The open front of a welded sheet-steel box, 304 mm wide and 250 mm high over its walls, needs a rim that a cover can seal against. A loaded mounting panel of 253 × 203 mm, centred, must come out through it in one piece. The seal is a foam strip, 7.5 mm wide and 5.5 mm thick, to be squeezed to 4 mm. The cover is taken off with M6 screws and drilled to suit the rim. Water and stone dust must stay out of the electrics.

A flat ring of 2 mm DC01, the box's own kind of sheet, is laser-cut and welded to the walls all round. The opening is 256 × 206 mm, so the panel passes with 1.5 mm to spare on every side.

That leaves a rim 22 mm wide at top and bottom and 24 mm at the ends. The foam lies along its inner edge. Six 8.7 mm holes, three at each end, take M6 clinch nuts outside the foam, so the screws don't pierce the strip. They do pass into the box: the holes lie 8.5 mm inside the end walls, and an M6 × 12 screw through the 2 mm cover ends 4 mm behind the rim. Left open at the back, the holes would let water and dust creep past the foam along six threads. So a closed cap sits behind each one, turned from 14 mm aluminium bar, 9 mm in bore and 6 mm deep inside, which leaves 2 mm beyond the screw's tip. It clears the end wall by 1.5 mm and stops 6.5 mm short of the opening, out of the panel's way. The caps are separate pieces, like the nuts, because the press needs the back of the rim bare. They are bedded in neutral-cure silicone, through the opening, once the box is welded and painted and before the panel goes in.

The nuts stand 4 mm proud of the rim. They stop the cover there and set the foam's squeeze, about a quarter, however hard the screws are turned. The sheet is too thin for a lasting M6 thread of its own, which is the other reason for the nuts.

The part in FreeCAD (millimetres):

```python
"""Control box frame."""

import FreeCAD as App
import Part
from FreeCAD import Vector

SHEET = 2
BOX_L = 300
BOX_H = 250
BOX_RIM = 22
COVER_EDGE = 8.5
COVER_SCREWS = [(x, y) for x in (COVER_EDGE, BOX_L - COVER_EDGE) for y in (30, BOX_H / 2, BOX_H - 30)]
CLINCH_HOLE = 8.7


def holes(diameter, spots):
    """Round holes through the sheet."""
    return [Part.makeCylinder(diameter / 2, SHEET, Vector(x, y, 0)) for x, y in spots]


frame = Part.makeBox(BOX_L + 2 * SHEET, BOX_H, SHEET, Vector(-SHEET, 0, 0))
opening = Part.makeBox(BOX_L - 2 * BOX_RIM, BOX_H - 2 * BOX_RIM, SHEET, Vector(BOX_RIM, BOX_RIM, 0))
opening = opening.makeFillet(3, [e for e in opening.Edges if e.BoundBox.ZLength > SHEET / 2])
frame = frame.cut(opening)
frame = frame.cut(holes(CLINCH_HOLE, COVER_SCREWS))  # each is closed behind by a cap, sealed on after welding and painting

result = frame
Part.show(result)
```
